- Half of a toy warrior's left forearm and fist, on the side toward the body. A child sets the elbow by hand and swaps weapons.
- Datum: elbow axis; x inward from the joint face with the outer half.
- Upper arm: an eye 8 mm thick, centred on x = 0, radius 7.4 mm, with a 7.65 mm hole. It sits on a lug of the same thickness, 14.8 mm high, that runs straight back when the forearm is level. The forearm turns from 15° down to 75° up and must stay where it is set.
- A rubber ring, 7.5 mm bore and 1.5 mm cord, lies against the eye's inner face.
- Outer half: 2.3 mm screws from this side, on the elbow axis and 17 mm ahead of it. Its screw bosses enter this half by spigots 4.6 mm across and 1.2 mm long. At the elbow it has the other half of the hinge pin, and a face 4 mm from the joint face that bears on the eye's outer side.
- Weapons: 5 mm pegs, up to 21.5 mm deep, pushed in from above 36 mm ahead of the elbow and raked by 6°, with their tops toward the elbow. A ring of 4.5 mm bore and 1.5 mm cord grips them.
- Load: 20 g in the fist; falls.
- 60,000 a year.

The elbow must turn by hand and then hold 0.02 × 9.81 × 36 = 7 N mm from a weapon that stands over its peg, and nearly twice that from a shield held ahead of it. Friction does that without a ratchet. A face on this half stops 1.15 mm from the upper arm's eye and squeezes the 1.5 mm ring by 23%. The screw's own well, 7.4 mm across, passes through ring and eye and serves as half of the hinge pin.

A recess 4.3 mm deep gives the eye 0.3 mm of play. Its ends are cut at the limits of travel, so they are the stops.

The fist is 24 mm high. Its 5.2 mm bore runs right through it on the joint face, half in each moulding, so no core is needed across the draw. Near the top a solid block holds half of the groove for the grip ring.

The piece is moulded in ABS, with 1.8 mm walls in the forearm and 1.1 mm behind the fingers. The thumb is on this half.

CAD program (build123d, mm):

```python
"""Left forearm inner. The origin is the shoulder's centre: the elbow axis lies at y = -26, z = -55. Ahead is -y, up is +z, and inward is -x from the joint face at x = 0."""

from functools import cache
from math import atan2, copysign, cos, degrees, radians, sin, sqrt, tan
from build123d import *

WALL = 1.8
DRAFT = 0.6
PAST, REACH = 1.5, 75  # how far a room runs past the parting, and a boss before it is trimmed to the wall
BOSS, PILOT, CLEAR, WELL, HEAD_ROOM, SEAT, SPIGOT = 4.6, 1.7, 2.6, 7.4, 4.9, 2.6, 1.2  # for 2.3 mm tapping screws
SIDE, FRONT, TOP = Plane.YZ, Plane.XZ, Plane.XY  # partings: (y, z, x), (x, z, -y) and (x, y, z)
ELBOW_Y = -26
ELBOW = -55
FIST = -62
RING_GAP = 1.15
RING_GROOVE = 1.9
FOLD = 75
DROOP = 15
ELBOW_EYE = 7.4
LUG_HALF = 4
FOREARM = [(ELBOW_Y + 11.5, ELBOW - 11.5, 11.5), (ELBOW_Y + 11.5, ELBOW + 11.5, 11.5), (-45, ELBOW + 11.5, 2), (-52, ELBOW + 8), (-52, ELBOW - 8), (-45, ELBOW - 11.5, 2)]
FOREARM_LEVELS, FIST_LEVELS, FINGER_LEVELS = [(0, 0), (9.6, 0.2), (12, 1.6)], [(0, 0), (8.4, 0.2), (9.6, 1)], [(0, 0), (8, 0.1), (10.6, 0.6), (11.8, 1.6)]
FIST_HALF, FIST_FRONT, FINGER, SWORD_RAKE = 12, -71, 5.5, 6
FINGERS = [(9.3, -73.6), (3.1, -74.6), (-3.1, -74), (-9.3, -72.6)]  # (height, knuckle)
THUMB, HAND_BACK = [(-49.4, -3, 3), (-49.4, 8, 3), (-58, 11, 3), (-70.6, 9.6, 2.6), (-70.6, 3.8, 2.6), (-59.6, 3.4, 2)], [(-49.4, -8, 2), (-49.4, 8, 2), (-59, 11, 2), (-61.6, 0, 8), (-59, -11, 2)]
HAND = [(-50, ELBOW - FIST_HALF + 0.6, 2), (-50, ELBOW + FIST_HALF - 0.6, 2), (FIST_FRONT, ELBOW + FIST_HALF - 0.6, 1), (FIST_FRONT, ELBOW - FIST_HALF + 0.6, 1)]
ELBOW_AT = (ELBOW_Y, ELBOW)
WRIST_SCREW = (-43, ELBOW)
GUARD_PEG = 7
WEAPON_PEG, GRIP_RING = 5, -3.2


def box(u0, u1, v0, v1, r=0):
    return [(u0, v0, r), (u1, v0, r), (u1, v1, r), (u0, v1, r)]


def polar(r, degrees, about=(0, 0)):
    return about[0] + r * cos(radians(degrees)), about[1] + r * sin(radians(degrees))


def shifted(points, by, closed=False):
    """The corners of a line whose edges each move to their left by their own amount."""
    points = [Vector(*p[:2]) for p in points]
    ways = [(b - a).normalized() for a, b in zip(points, points[1:] + points[:closed])]
    lefts, out = [Vector(-w.Y, w.X) for w in ways], []
    for k, p in enumerate(points):
        i, j = (k - 1, k) if closed else (max(k - 1, 0), min(k, len(ways) - 1))
        turn = ways[i].cross(ways[j]).Z
        move = (lefts[i] * by[i] + lefts[j] * by[j]) / 2 if abs(turn) < 0.2 else (ways[j] * by[i] - ways[i] * by[j]) / turn
        if abs(turn) < 0.2:
            move /= (1 + ways[i].dot(ways[j])) / 2
        out.append((p.X + move.X, p.Y + move.Y))
    return out


def ring(at, outline, inset=0.0, h=0.0):
    """The wire of an outline, set in all round, with its corners rounded."""
    if sum(a[0] * b[1] - b[0] * a[1] for a, b in zip(outline, [*outline[1:], outline[0]])) < 0:
        outline = outline[::-1]
    n = len(outline)
    corners = [Vector(*p, h) for p in shifted(outline, [inset] * n, True)]
    sides = [corners[(k + 1) % n] - corners[k] for k in range(n)]
    ways = [s.normalized() for s in sides]
    turns = [atan2(ways[k - 1].cross(ways[k]).Z, ways[k - 1].dot(ways[k])) for k in range(n)]
    legs = [max(p[2] - inset * copysign(1, t), 0.3) * tan(abs(t) / 2) if p[2:] and p[2] else 0 for p, t in zip(outline, turns)]
    room = [min(1, (sides[k].length - 0.06) / max(legs[k] + legs[(k + 1) % n], 1e-9)) for k in range(n)]
    legs = [leg * min(room[k - 1], room[k]) for k, leg in enumerate(legs)]
    edges = []
    for k, corner in enumerate(corners):
        if legs[k]:
            edges.append(Edge.make_tangent_arc(corner - ways[k - 1] * legs[k], ways[k - 1], corner + ways[k] * legs[k]))
        edges.append(Edge.make_line(corner + ways[k] * legs[k], corners[(k + 1) % n] - ways[k] * legs[(k + 1) % n]))
    return Wire(edges).transform_shape(at.reverse_transform)


def lofted(wires):
    """A solid ruled through wires. Its flat facets are true planes."""
    faces = []
    for face in Solid.make_loft(wires, ruled=True).faces():
        if face.geom_type == GeomType.BSPLINE:
            a, b, c, d, middle = (face.position_at(u, v) for u, v in ((0, 0), (1, 0), (1, 1), (0, 1), (0.5, 0.5)))
            if (a + b + c + d - middle * 4).length < 1e-7 and abs((c - a).cross(d - b).normalized().dot(b - a)) < 1e-9:
                face = Face(Wire.make_polygon([a, b, c, d]))
        faces.append(face)
    return Solid(Shell(faces))


def slab(at, outline, levels, side=1, inset=0.0, pull=None):
    """An outline lofted through levels (h, set in), along the pull if the plane slants. With an inset: the room inside it, which runs past the parting."""
    if inset:
        top, edge = levels[-1]
        profile = shifted([(-e, h) for h, e in levels] + [(-edge - 10, top)], [inset] * len(levels))[:-1]
        levels = [(h, -u) for u, h in profile]
        (h0, e0), (h1, e1) = levels[:2]
        start = h0 - PAST if inset > 0 else 0
        levels[0] = (start, e0 + (e1 - e0) * (start - h0) / (h1 - h0))
    if pull:
        return lofted([ring(at, outline, e).translate(Vector(pull) * side * h) for h, e in levels])
    return lofted([ring(at, outline, e, side * h) for h, e in levels])


def pad(at, outline, root, tip, draft=DRAFT):
    """A rib, pad or pocket: its outline is that of its tip, and it grows toward its root."""
    if not draft:
        return Solid.extrude(Face(ring(at, outline, 0, root)), at.z_dir * (tip - root))
    return lofted([ring(at, outline, -abs(tip - root) * tan(radians(draft)), root), ring(at, outline, 0, tip)])


def post(at, place, d, root, tip, draft=DRAFT):
    """A boss, peg or cored hole: d across at its tip, growing toward its root."""
    length = abs(tip - root)
    base = Plane(at.from_local_coords((*place, root)), x_dir=at.x_dir, z_dir=at.z_dir * copysign(1, tip - root))
    if not draft:
        return Solid.make_cylinder(d / 2, length, base)
    return Solid.make_cone(d / 2 + length * tan(radians(draft)), d / 2, length, base)


def turned(at, profile, side=0):
    """A profile (radius, v) revolved about the plane's v axis: all round, or the half on one side."""
    return Solid.revolve(Face(ring(at, profile)), 180 if side else 360, Axis(at.origin, at.y_dir * -(side or 1)))


def cut(*shapes):
    add(list(shapes), mode=Mode.SUBTRACT)


def inside(within, *shapes):
    """Adds ribs and bosses as far as they lie within a body."""
    add([solid for shape in shapes for solid in (shape & within).solids()])


def bosses(at, places, side, within, screw=8, level=0):
    """Screw bosses, each with a spigot for the well of the other half."""
    inside(within, *(post(at, p, BOSS, level + side * REACH, level - side * SPIGOT) for p in places))
    cut(*(post(at, p, PILOT, level - side * 2, level + side * (screw - SEAT + 0.8)) for p in places))


def wells(at, places, side, within, level=0):
    """Wells that lead the screws down to the bosses of the other half."""
    inside(within, *(post(at, p, WELL, level + side * REACH, level) for p in places))
    cut(*(post(at, p, HEAD_ROOM, level + side * REACH, level + side * SEAT) for p in places), *(post(at, p, BOSS + 0.2, level - side, level + side * (SPIGOT + 0.02), 0) for p in places))
    cut(*(post(at, p, CLEAR, level, level + side * (SEAT + 1), 0) for p in places))


def grip_frame():
    """The top of the hole in the fist that takes a weapon."""
    return Pos(0, FIST, ELBOW + FIST_HALF) * Rot(-SWORD_RAKE, 0, 0)


def ring_groove(peg, z):
    """The groove of a ring that grips a peg along z."""
    r, half = peg / 2 + RING_GAP, RING_GROOVE / 2
    return turned(FRONT, [(0, z - half - 0.05), (r, z - half), (r, z + half), (0, z + half + 0.05)])


def elbow_slot():
    """The room for the upper arm's lug, from drooping to folded. Its ends are the stops."""
    eye = ELBOW_EYE + 0.1
    corner = polar(eye * sqrt(2), 225 - DROOP, ELBOW_AT)
    return [(*corner, eye), polar(24, -DROOP, corner), polar(34, 45 - DROOP, corner), polar(24, FOLD, corner)]


@cache
def forearm_half(side):
    """The outer (1) or inner (-1) half of the left forearm, with its fist."""
    within, places = slab(SIDE, FOREARM, FOREARM_LEVELS, side, WALL / 2), [ELBOW_AT, WRIST_SCREW]
    cover = [(y, ELBOW + z, r) for y, z, r in (HAND_BACK if side > 0 else THUMB)]
    with BuildPart() as arm:
        add([slab(SIDE, FOREARM, FOREARM_LEVELS, side), slab(SIDE, HAND, FIST_LEVELS, side)])
        add([slab(SIDE, box(knuckle, -56.6, ELBOW + z - FINGER / 2, ELBOW + z + FINGER / 2, 2.4), FINGER_LEVELS, side) for z, knuckle in FINGERS])
        add(slab(SIDE, cover, [(8.4, 0), (12, 0.2), (13.4, 1.4)], side))
        cut(slab(SIDE, FOREARM, FOREARM_LEVELS, side, WALL), slab(SIDE, HAND, FIST_LEVELS, side, 1.1), pad(SIDE, elbow_slot(), -side, side * (LUG_HALF + 0.3)))
        inside(slab(SIDE, HAND, FIST_LEVELS, side, 0.5), pad(SIDE, box(FIST_FRONT, -50, ELBOW - 0.7, ELBOW + 0.7), side * 12, 0),
               pad(SIDE, box(FIST - 5.4, FIST + 4.8, ELBOW + 6.4, ELBOW + FIST_HALF), side * 12, 0))
        inside(within, post(SIDE, ELBOW_AT, 11.4, side * 13, side * (LUG_HALF + RING_GAP * (side < 0))))
        cut(grip_frame() * post(TOP, (0, 0), WEAPON_PEG + 0.2, -30, 3, 0), grip_frame() * ring_groove(WEAPON_PEG, GRIP_RING))
        if side > 0:
            inside(within, post(SIDE, ELBOW_AT, WELL, 13, 0))
        (bosses if side > 0 else wells)(SIDE, places, side, within)
        if side > 0:
            cut(post(SIDE, ELBOW_AT, GUARD_PEG + 0.1, 13, 7.6))
    return arm.part


result = forearm_half(-1)
```
